Background: a motor in a robot's forearm turns a thin shaft through a toothed belt, one to one. This is the pulley on that shaft.

Requirements, measured along the shaft from its rear shoulder:
- Shaft Ø8, with a 2 × 2 × 10 mm key centred at 12 mm, seated 1.2 mm deep.
- Opposite the key the shaft has a flat for a set screw, 0.4 mm deep and 6 mm long, centred at 20.25 mm.
- Belt: 5 mm pitch, round HTD teeth, 9 mm wide, centred at 9.5 mm.
- The motor's pulley has 20 teeth, 40 mm away. It has one flange, on the side of the shoulder.
- The next pulley begins at 25 mm.
- The pulley slides on from the rear, and must not creep along the shaft.
- Peak torque 4 N m, both ways; up to 5,400 rpm; dry.
- 1,500 a year.

One to one means 20 teeth, which gives a pitch diameter of 31.8 mm and a belt pull of 4/0.0159 = 250 N at peak.

The motor's pulley guides the belt on the shoulder's side, so this one needs a flange only on the other: Ø35, 1.5 mm thick. The open side has a 1 mm chamfer that leads the belt on. The toothed face is 11 mm wide for the 9 mm belt.

Behind the flange is a Ø20 hub, 7.5 mm long, with one M4 set screw. It only stops the pulley from creeping; the key carries the torque. The whole is 20 mm long, from 4 to 24 mm, and clears the next pulley by 1 mm.

The key presses on 8 × 0.8 mm of the hub with 1,000 N, or 156 MPa. That is why I choose 7075-T6 over a softer alloy. The pulley is turned from bar, its keyway broached right through, and the grooves milled.

CAD program (CadQuery, mm):

```python
"""Shaft pulley. z = 0 is its open end, 4 mm from the shaft's shoulder; +z leads away from the shoulder."""

import math
import cadquery as cq

KEY_WIDTH, KEY_HUB = 2, 1  # DIN 6885 A: its depth in the hub

BELT_PITCH = 5
BELT_PLD = 0.57
GROOVE_R, GROOVE_TIP, GROOVE_DEPTH = 1.6, 0.45, 2.2  # its pulleys' groove
PULLEY_FACE, PULLEY_FLANGE, PULLEY_HUB, PULLEY_LEAD = 11, 1.5, 7.5, 1
SMALL_TEETH = 20
INNER_D = 8
HUB_D = 20
LEAD = 0.3  # lead-in chamfer
SET_SCREW = 4

# z = 0 at the open end of the teeth; its keyway lies on +x and its set screw on -x
pitch_radius = SMALL_TEETH * BELT_PITCH / (2 * math.pi)
tip_radius = round(pitch_radius - BELT_PLD, 2)
pulley_length = PULLEY_FACE + PULLEY_FLANGE + PULLEY_HUB
pulley_screw_z = pulley_length - PULLEY_HUB / 2


def polar(radius, angle):
    return radius * math.cos(math.radians(angle)), radius * math.sin(math.radians(angle))


def pulley_sides():
    r, rim, end = tip_radius, PULLEY_FACE + PULLEY_FLANGE, pulley_length
    flange, hub, bore = round(2 * r + 4) / 2, HUB_D / 2, (INNER_D + 0.02) / 2
    outside = [(r - PULLEY_LEAD, 0), (r, PULLEY_LEAD), (r, PULLEY_FACE), (flange, PULLEY_FACE), (flange, rim),
               (hub, rim), (hub, end - LEAD), (hub - LEAD, end)]
    inside = [(bore + LEAD, 0), (bore, LEAD), (bore, end - LEAD), (bore + LEAD, end)]
    return outside, inside


def belt_groove():
    """Of the groove on the x axis: its bottom, where that runs into the tip's radius, the middle of that radius, and where this meets the rim."""
    rim = tip_radius
    low, high, apart = rim - GROOVE_DEPTH + GROOVE_R, rim - GROOVE_TIP, GROOVE_R + GROOVE_TIP
    angle = math.degrees(math.acos((low ** 2 + high ** 2 - apart ** 2) / (2 * low * high)))
    centre, tip = cq.Vector(low, 0), cq.Vector(*polar(high, angle))
    flank, edge = centre + (tip - centre) * (GROOVE_R / apart), tip * (rim / high)
    middle = tip + ((flank - tip) + (edge - tip)).normalized() * GROOVE_TIP
    return cq.Vector(low - GROOVE_R, 0), flank, middle, edge


outside, inside = pulley_sides()
bottom, flank, middle, rim = belt_groove()
groove = (
    cq.Workplane("XY")
    .moveTo(rim.x, -rim.y)
    .threePointArc((middle.x, -middle.y), (flank.x, -flank.y))
    .threePointArc((bottom.x, 0), (flank.x, flank.y))
    .threePointArc((middle.x, middle.y), (rim.x, rim.y))
    .lineTo(rim.x + 1, rim.y)
    .lineTo(rim.x + 1, -rim.y)
    .close()
    .extrude(PULLEY_FACE)
)

wheel = cq.Workplane("XZ").polyline(outside + inside[::-1]).close().revolve(360, (0, 0, 0), (0, 1, 0))
for k in range(SMALL_TEETH):
    wheel = wheel.cut(groove.rotate((0, 0, 0), (0, 0, 1), k * 360 / SMALL_TEETH))

keyway = cq.Workplane("XY").box(INNER_D / 2 + KEY_HUB, KEY_WIDTH, pulley_length, centered=(False, True, False))
set_screw = (
    cq.Workplane("YZ", origin=(-HUB_D / 2, 0, pulley_screw_z))
    .circle(SET_SCREW / 2)
    .extrude((HUB_D - INNER_D) / 2 + 1.5)
)

result = wheel.cut(keyway).cut(set_screw)
```
